Four places in a toy robot's two gearboxes use this one gear: two are driven by the input pinion, two serve only as idlers between output gears. One of the idlers is fitted end for end.
- It turns between two ABS faces 11.4 mm apart, in 2.6 mm holes, 3.0 mm deep on the first face and 1.8 mm on the second.
- Input: an acetal pinion, 18 teeth, module 0.5, 15.5 mm away, 0.8 to 3.6 mm from the first face.
- Output: acetal gears of 44 teeth, 1.8 mm wide, centred 6.2 mm from the first face. One is parallel at 15.5 mm; the other is conical and touches at a radius of 4.5 mm.
- Up to 6.8 N on the output teeth at stall; 416 rpm; greased.
- 120,000 a year.

The centres fix the teeth: 44 to take the drive from 18, and 18 to pass it to 44. Both rings are one moulding, in nylon, since all the mating gears are acetal.

The small ring is 7.8 mm long, far more than the 1.8 mm mesh needs. That lets an idler work either way round: turned end for end, the output gears sit 5.0 mm from its wheel end and still find teeth. A driven gear must have its wheel toward the first face; turned, the wheel would lie 8.6 to 10.2 mm from that face and miss the input pinion. One mould then serves all four places.

At stall, 6.8 N on 1.8 mm of an 18-tooth ring is about 25 MPa by the Lewis formula, which nylon bears. A solid ring would sink as it cools, so I core it out round a 3.4 mm stem and leave about 1 mm under the teeth. Journals of 2.4 mm are moulded on both ends, with 0.2 mm of play, and need no shaft. The shoulders are 11.0 mm apart, which leaves 0.2 mm at each face.

The model, in CadQuery:

```python
"""Blue gear."""

from math import acos, cos, degrees, pi, radians, sin, tan
import cadquery as cq

DRAFT = 1
SEAT_DRAFT = 0.6  # on the walls of the cored room
LEAD_IN = 0.3
MODULE, PRESSURE, BACKLASH = 0.5, 20, 0.08
WHEEL_TEETH = 44
SMALL_TEETH = 18
FACE = 1.6
JOURNAL_D, JOURNAL_LENGTH, GEAR_HUB_D = 2.4, 2.6, 5
BLUE_HUB, BLUE_TEETH_LENGTH, BLUE_SHOULDER = 1, 7.8, 0.6
BLUE_LENGTH = BLUE_HUB + FACE + BLUE_TEETH_LENGTH + BLUE_SHOULDER
SHANK_D, CORE_D = 3.4, 5.8  # stem and cored room inside the 18-tooth pinions


def polar(r, angle):
    return (r * cos(radians(angle)), r * sin(radians(angle)))


def teeth(count, z):
    """Involute outline at height z, with a tooth on +x."""
    pitch_r = MODULE * count / 2
    base_r = pitch_r * cos(radians(PRESSURE))
    root_r = pitch_r - 1.25 * MODULE
    tip_r = pitch_r + MODULE
    thickness = MODULE * pi / 2 - BACKLASH / 2

    def involute(r):
        roll = acos(min(base_r / r, 1))
        return tan(roll) - roll

    def half(r):
        return degrees(thickness / (2 * pitch_r) + involute(pitch_r) - involute(r))

    start_r = max(root_r, base_r)
    mid_r = (start_r + tip_r) / 2
    outline = cq.Workplane("XY", origin=(0, 0, z)).moveTo(*polar(root_r, -half(root_r)))
    for k in range(count):
        at = 360 * k / count
        if k > 0:
            outline = outline.lineTo(*polar(root_r, at - half(root_r)))
        if start_r > root_r:
            outline = outline.lineTo(*polar(start_r, at - half(start_r)))
        outline = (
            outline.threePointArc(polar(mid_r, at - half(mid_r)), polar(tip_r, at - half(tip_r)))
            .lineTo(*polar(tip_r, at + half(tip_r)))
            .threePointArc(polar(mid_r, at + half(mid_r)), polar(start_r, at + half(start_r)))
        )
        if start_r > root_r:
            outline = outline.lineTo(*polar(root_r, at + half(root_r)))
    return outline.close()


def turned(*profile):
    """A solid of revolution about z, from (radius, z) corners."""
    return cq.Workplane("XZ").polyline(profile).close().revolve(360, (0, 0, 0), (0, 1, 0))


def pin(d, start, end, lead=LEAD_IN):
    """A journal from z = start, with a lead-in at its end."""
    back = lead if start > end else -lead
    return turned((0, start), (d / 2, start), (d / 2, end + back), (d / 2 - lead, end), (0, end))


def boss(d, start, end):
    """A drafted boss along z."""
    return turned((0, start), (d / 2, start), (d / 2 - abs(end - start) * tan(radians(DRAFT)), end), (0, end))


def coring(floor, mouth):
    """The ring-shaped room between an 18-tooth pinion's rim and its stem."""
    lean = (mouth - floor) * tan(radians(SEAT_DRAFT))
    return turned((SHANK_D / 2 + lean, floor), (CORE_D / 2 - lean, floor), (CORE_D / 2, mouth), (SHANK_D / 2, mouth))


def make_blue_gear():
    """44 and 18 teeth, on its own journals; as an idler it fits either way round. z = 0 is the shoulder at the wheel."""
    web, top = BLUE_HUB + FACE, BLUE_LENGTH - BLUE_SHOULDER
    return (
        teeth(WHEEL_TEETH, BLUE_HUB)
        .extrude(FACE)
        .union(teeth(SMALL_TEETH, web).extrude(BLUE_TEETH_LENGTH))
        .cut(coring(web + 1, top))
        .union(boss(GEAR_HUB_D, BLUE_HUB, 0))
        .union(boss(SHANK_D, top, BLUE_LENGTH))
        .union(pin(JOURNAL_D, 0, -JOURNAL_LENGTH))
        .union(pin(JOURNAL_D, BLUE_LENGTH, BLUE_LENGTH + JOURNAL_LENGTH))
    )


result = make_blue_gear()
```
